- Closes a model servo's gear room and holds the servo in its bracket. 100,000 a year; dust, no water.
- Datum: output shaft axis; z 0 at the seam with the case below; X towards the far end.
- Case: 40.8 x 20.1, centred at X 10.2; its lips rise 1 mm, 38.76 x 18.06 outside. Four 2 mm thread-forming screws on 36 x 15.4 end at z 4.4.
- Bracket: touches at z 0; M4 screws on 49.5 x 10, centred at X 10.2.
- Label: 10.6 x 15.7 x 0.15, glued into the top, centred at X 18.
- X 0: bearing 10 x 2.5 from z 9.1, 440 N sideways; 6 mm shaft; horn hub from z 13.6.
- X 11: bush 4 x 2 from z 8.85. X 20.2: 2 mm pin up to z 10.6.
- Gears: 17.6 across at X 0 to z 6.1; 15.1 at X 11, z 6.6 to 8.6; at X 20.2, 15.2 to z 1.3, 10.4 to z 6.1 and 4.9 to z 8.85.
- A 2 mm pin circling at radius 6.3, z 6.1 to 8.6, must stop 100 degrees either side of -X, at 241 N.

Seats, stops and tabs in one piece at 100,000 a year call for moulding, in PA6-GF30 for stiffness. The skirt is 1 mm thick at the seam, which leaves the biggest gear about 0.2 mm at the sides.

The bearing seat is 9.98 mm, a light press on the outer ring, with a lead-in. Bosses hang from the roof for the bush and the second pin. The pin's hole is 2.02 mm, so the cover slides on.

The stop shoulders stay solid up to the roof. Each is hollowed 0.5 mm to the pin's radius, which spreads 241 N over about 1.7 x 1.8 mm, or 77 MPa. The thick blocks may leave slight sink marks outside.

The tabs are 2.6 mm thick, with a rib between each pair of holes. They end 27.2 mm from the middle, where a closed 4.5 mm hole would leave a 0.2 mm web, so each hole opens to the end through a 2.8 mm slot. The screw pilots are 6.5 mm deep for 4.4 mm of thread.

The part in build123d (millimetres):

```python
"""Top cover. Z counts from the servo's base, so the brief's z 0 lies at TOP_SEAM, Z 26.6."""

from build123d import *

CASE_L, CASE_W, CASE_H, CASE_R = 40.8, 20.1, 38, 1.2
CASE_X = 10.2  # middle of the case, from the output shaft
TOP_SEAM = 26.6
DRAFT, SKIN_DRAFT, SHUT_DRAFT = 0.6, 1, 4  # deep walls, covers, steel that shuts on steel
SCREW_PITCH = (36, 15.4)
SCREW_PILOT = 1.65
POST_R, TOP_POST_R = 2, 1.9  # corner posts round the screws
ROOM_R, FLOOR_R, SEAT_LEAD = 0.55, 0.3, 0.15  # inside corners, and the lead-in of the seats
SHOULDER, STEP_H, STEP_INSET = 35.4, 0.4, 0.7
HOUSING_END, HOUSING_W, DRUM_R, DRUM_BLEND, HOUSING_EDGE = 24.2, 17.7, 9.85, 4, 0.15
PAD_L, PAD_H = 12.4, 0.5
LABEL_L = 10.6
LABEL_W = 15.7
LABEL_R = 0.6
LABEL_RECESS = 0.2
BULGE_X, BULGE_R, BULGE_TOP = 20.7, 5.8, 37.5
BUMP_R, BUMP_H = 2.7, 0.45
BOSS_STEPS = [(6.4, 39.1), (5.3, 39.6)]  # radius, top
SHAFT_HOLE = 6.2
TAB_SPAN, TAB_W, TAB_T, TAB_R = 54.4, 19.6, 2.6, 1
MOUNT_PITCH, MOUNT_D, MOUNT_SLOT = (49.5, 10), 4.5, 2.8  # standard servo bracket pattern
RIB_W, RIB_ROOT, RIB_TIP = 1.6, 2.3, 1.4
TOP_WALL, ROOF_T = 1, 1.1
SOCKET_R, BUSH_BOSS_R = 2.1, 3.2  # bosses of the second pin and of the centre pin's bushes
STOP_BACK, STOP_SIDE, CRADLE_DEPTH = 7, 4.3, 0.5  # stop shoulders: X of the back, Y of the inner side, hollow for the pin
STAGES = [(0.3, 9, 54), (0.3, 12, 49), (0.4, 10, 36), (0.5, 10, 34)]
FORMS = [(20, 0.45, -0.45), (20, 0.35, -0.18), (25, 0.15, -0.15), (25, 0.25, -0.25)]
BACKLASH = [(0, 0.09), (0.04, 0.04), (0.03, 0.05), (0.02, 0.03)]  # off pinion and wheel: 0.6 degrees at the horn, 0.9 with the play of the pins
CENTRES = [9.45, 9.2, 9.2, 11]
LARGEST_TIP = 17.6  # the output gear is topped to clear the case
CENTRE_X = CENTRES[3]
SECOND_X = CENTRE_X + CENTRES[2]
PIN_SLIP = 2.02
BUSH_D = 4
BUSH_L = 2
BUSH_PRESS = 0.04
SECOND_PIN_Z = 29.2
SECOND_PIN_L = 8
END_PLAY = 0.25
FACE_GAP = 0.5
TIP_GAP = 0.3
SEAT_T = (0.8, 1.5, 2)
PINION_L = (1.9, 2.75, 4.8)
COLLAR_H = 0.2
GEAR_1_Z = 25.5
BRIM_Z = GEAR_1_Z + SEAT_T[0] + FACE_GAP
GEAR_3_Z = GEAR_1_Z + SEAT_T[0] + PINION_L[0]
WHEEL_3_Z = GEAR_3_Z + COLLAR_H + PINION_L[2]
GEAR_2_Z = WHEEL_3_Z - FACE_GAP - SEAT_T[1]
UPPER_BUSH_Z = WHEEL_3_Z + SEAT_T[2] + END_PLAY
OUTPUT_Z = BRIM_Z
SKIRT_H = 1.6
OUTPUT_T = 4.3
OUTPUT_FACE = SKIRT_H + OUTPUT_T
BEARING_D = 10
BEARING_W = 2.5
RELIEF_H = 0.2
COVER_SEAT_D = BEARING_D - 0.02
UPPER_BEARING_Z = WHEEL_3_Z + SEAT_T[2] + FACE_GAP
STOP_R = 6.3
STOP_PIN_D = 2
TRAVEL, OVERTRAVEL = 90, 10
HANGING = (Align.CENTER, Align.CENTER, Align.MAX)


def up(z, x=0, y=0):
    """Sketch plane for a feature that grows upward."""
    return Plane(origin=(x, y, z), x_dir=(1, 0, 0), z_dir=(0, 0, 1))


def down(z, x=0, y=0):
    """Sketch plane for a feature that grows downward."""
    return Plane(origin=(x, y, z), x_dir=(1, 0, 0), z_dir=(0, 0, -1))


def screw_places():
    return [(CASE_X + i * SCREW_PITCH[0] / 2, j * SCREW_PITCH[1] / 2) for i in (-1, 1) for j in (-1, 1)]


def edges_at(part, z):
    return [e for e in part.edges() if abs(e.bounding_box().min.Z - z) < 1e-3 and abs(e.bounding_box().max.Z - z) < 1e-3]


def drafted(plan, plane, height, angle, end_radius=0):
    """The plan raised from the plane, with all its sides leaning in by the angle."""
    with BuildPart() as block:
        with BuildSketch(plane):
            add(plan)
        extrude(amount=height)
        draft([f for f in block.faces() if abs(f.normal_at().Z) < 0.5], plane, angle)
        if end_radius:
            fillet(block.faces().sort_by(Axis(plane.origin, plane.z_dir))[-1].edges(), end_radius)
    return block.part


def corner_squares(radius):
    """Four squares that run from the case's corners to `radius` past each screw, round about the screw."""
    side = 8
    with BuildSketch() as squares:
        with GridLocations(SCREW_PITCH[0] + side - 2 * radius, SCREW_PITCH[1] + side - 2 * radius, 2, 2):
            RectangleRounded(side, side, radius)
    return squares.sketch


def room(length, width, post_r=POST_R, corner_r=ROOM_R):
    """Plan of the inside of a case part: a rectangle less the four corner posts."""
    posts = corner_squares(post_r)
    with BuildSketch() as plan:
        Rectangle(length, width)
        add(posts, mode=Mode.SUBTRACT)
        fillet([v for v in plan.vertices() if abs(v.X) > length / 2 - 1e-3 or abs(v.Y) > width / 2 - 1e-3], corner_r)
    return plan.sketch


def tip_diameter(form):
    module, teeth, shift, *_ = form
    return min(module * (teeth + 2 + 2 * shift), LARGEST_TIP)


def wheel_form(stage):
    return STAGES[stage][0], STAGES[stage][2], FORMS[stage][2], FORMS[stage][0], BACKLASH[stage][1]


def stop_shoulders():
    """Two solid blocks between bearing, side wall and wheel 3, each hollowed to take the stop pin on its whole width"""
    pin, roof = Vector(STOP_R, 0).rotate(Axis.Z, 180 - TRAVEL - OVERTRAVEL), CASE_H - ROOF_T
    face_x = pin.X + STOP_PIN_D / 2 - CRADLE_DEPTH
    with BuildSketch() as plan:
        with Locations((face_x, STOP_SIDE)):
            Rectangle(STOP_BACK - face_x, CASE_W / 2 - STOP_SIDE, align=Align.MIN)
        Circle(BEARING_D / 2 + SEAT_LEAD, mode=Mode.SUBTRACT)
        with Locations((CENTRE_X, 0)):
            Circle(tip_diameter(wheel_form(2)) / 2 + TIP_GAP, mode=Mode.SUBTRACT)
        with Locations(pin):
            Circle(STOP_PIN_D / 2, mode=Mode.SUBTRACT)
    block = drafted(plan.sketch, down(roof), roof - OUTPUT_Z - OUTPUT_FACE - FACE_GAP, DRAFT)
    return [block, block.mirror(Plane.XZ)]


pad_x, pad_top, roof = HOUSING_END - PAD_L / 2, CASE_H + PAD_H, CASE_H - ROOF_T
step_top, low_roof = SHOULDER + STEP_H, SHOULDER + STEP_H - ROOF_T
seat_top, shoulders = UPPER_BEARING_Z + BEARING_W, stop_shoulders()
inside = room(CASE_L - 2 * TOP_WALL, CASE_W - 2 * TOP_WALL, TOP_POST_R)
with BuildPart() as cover:
    # Skirt, with a small step round its shoulder
    with BuildSketch(up(TOP_SEAM, CASE_X)):
        RectangleRounded(CASE_L, CASE_W, CASE_R)
    extrude(amount=SHOULDER - TOP_SEAM, taper=SKIN_DRAFT)
    fillet(edges_at(cover, SHOULDER), 0.3)
    with BuildSketch(up(SHOULDER, CASE_X)):
        RectangleRounded(CASE_L - 2 * STEP_INSET, CASE_W - 2 * STEP_INSET, 0.5)
    extrude(amount=STEP_H, taper=SHUT_DRAFT)
    # Gear housing: a drum that blends into the flat, label pad and bulge
    with BuildSketch(mode=Mode.PRIVATE) as housing:
        Circle(DRUM_R)
        Rectangle(pad_x, HOUSING_W, align=(Align.MIN, Align.CENTER))
        fillet([v for v in housing.vertices() if 0 < v.X < DRUM_R], DRUM_BLEND)
    add(drafted(housing.sketch, up(low_roof), CASE_H - low_roof, SKIN_DRAFT, HOUSING_EDGE))
    with BuildSketch(up(low_roof, pad_x)):
        Rectangle(PAD_L, HOUSING_W)
    extrude(amount=pad_top - low_roof, taper=SKIN_DRAFT)
    fillet(edges_at(cover, pad_top), HOUSING_EDGE)
    with BuildSketch(up(SHOULDER, BULGE_X)):
        Circle(BULGE_R)
    extrude(amount=BULGE_TOP - SHOULDER, taper=2 * SKIN_DRAFT)
    with BuildSketch(up(CASE_H, CENTRE_X)):
        Circle(BUMP_R)
    extrude(amount=BUMP_H, taper=20)
    with BuildSketch(down(pad_top, pad_x)):
        RectangleRounded(LABEL_L + 0.3, LABEL_W + 0.3, LABEL_R + 0.15)
    extrude(amount=LABEL_RECESS, taper=SHUT_DRAFT, mode=Mode.SUBTRACT)
    # Stepped boss round the shaft
    for radius, top in BOSS_STEPS:
        with BuildSketch(up(CASE_H)):
            Circle(radius)
        extrude(amount=top - CASE_H, taper=2 * SKIN_DRAFT)
        fillet(edges_at(cover, top), 0.2)
    # Mounting tabs, with open holes and a rib between each pair
    with BuildSketch(up(TOP_SEAM, CASE_X)):
        RectangleRounded(TAB_SPAN, TAB_W, TAB_R)
    extrude(amount=TAB_T, taper=SKIN_DRAFT)
    with BuildSketch(down(TOP_SEAM + TAB_T, CASE_X)):
        with GridLocations(*MOUNT_PITCH, 2, 2):
            Circle(MOUNT_D / 2)
        with GridLocations(TAB_SPAN, MOUNT_PITCH[1], 2, 2):
            Rectangle(MOUNT_D, MOUNT_SLOT)
    extrude(amount=TAB_T, taper=SKIN_DRAFT, mode=Mode.SUBTRACT)
    for end in (-1, 1):
        for reach, height in ((CASE_L / 2 - 0.5, RIB_ROOT), (TAB_SPAN / 2 - 0.15, RIB_TIP)):
            with BuildSketch(Plane.YZ.offset(CASE_X + end * reach)):
                with Locations((0, TOP_SEAM + TAB_T)):
                    Trapezoid(RIB_W, height, 90 - SHUT_DRAFT, align=(Align.CENTER, Align.MIN))
        loft(ruled=True)
    fillet([e for e in edges_at(cover, TOP_SEAM + TAB_T + RIB_TIP)], 0.7)
    # Gear room, in which the stop shoulders are left standing
    with BuildSketch(mode=Mode.PRIVATE) as loft_room:
        Circle(DRUM_R - 1.2)
        Rectangle(HOUSING_END - ROOF_T, HOUSING_W - 2 * TOP_WALL, align=(Align.MIN, Align.CENTER))
    add(drafted(inside, up(TOP_SEAM, CASE_X), low_roof - TOP_SEAM, DRAFT, FLOOR_R) - shoulders, mode=Mode.SUBTRACT)
    add(drafted(loft_room.sketch, up(low_roof), roof - low_roof, SKIN_DRAFT, FLOOR_R) - shoulders, mode=Mode.SUBTRACT)
    with BuildSketch(up(low_roof, BULGE_X)):
        Circle(BULGE_R - ROOF_T)
    extrude(amount=BULGE_TOP - ROOF_T - low_roof, taper=SKIN_DRAFT, mode=Mode.SUBTRACT)
    # Seat of the upper bearing
    with BuildSketch(down(roof)):
        Circle(BEARING_D / 2 + 1.2)
    extrude(amount=roof - UPPER_BEARING_Z, taper=SKIN_DRAFT)
    with BuildSketch(Plane.XZ):
        seat_r, relief_r, boss_top = COVER_SEAT_D / 2, BEARING_D / 2 - 0.8, BOSS_STEPS[-1][1]
        Polygon((0, UPPER_BEARING_Z), (seat_r + SEAT_LEAD, UPPER_BEARING_Z), (seat_r, UPPER_BEARING_Z + SEAT_LEAD), (seat_r, seat_top), (relief_r, seat_top),
                (relief_r - 0.1, seat_top + RELIEF_H), (SHAFT_HOLE / 2 + 0.05, seat_top + RELIEF_H), (SHAFT_HOLE / 2, boss_top), (0, boss_top), align=None)
    revolve(axis=Axis.Z, mode=Mode.SUBTRACT)
    # Sockets of the centre pin's bush and of the second pin
    mouth = GEAR_2_Z + SEAT_T[1] + PINION_L[1] + END_PLAY
    for x, boss_r, hole_d, hole_top in ((CENTRE_X, BUSH_BOSS_R, BUSH_D - BUSH_PRESS, UPPER_BUSH_Z + BUSH_L), (SECOND_X, SOCKET_R, PIN_SLIP, SECOND_PIN_Z + SECOND_PIN_L + END_PLAY)):
        with BuildSketch(down(roof, x)):
            Circle(boss_r)
        extrude(amount=roof - mouth, taper=SKIN_DRAFT)
        with Locations(down(mouth, x)):
            Hole(hole_d / 2, hole_top - mouth)
            Cone(hole_d / 2, hole_d / 2 + SEAT_LEAD, SEAT_LEAD, align=HANGING, mode=Mode.SUBTRACT)
    # Pilot holes of the case screws
    with BuildSketch(*[up(TOP_SEAM, x, y) for x, y in screw_places()]):
        Circle(SCREW_PILOT / 2 + 0.03)
    extrude(amount=6.5, taper=DRAFT, mode=Mode.SUBTRACT)

result = cover.part
```
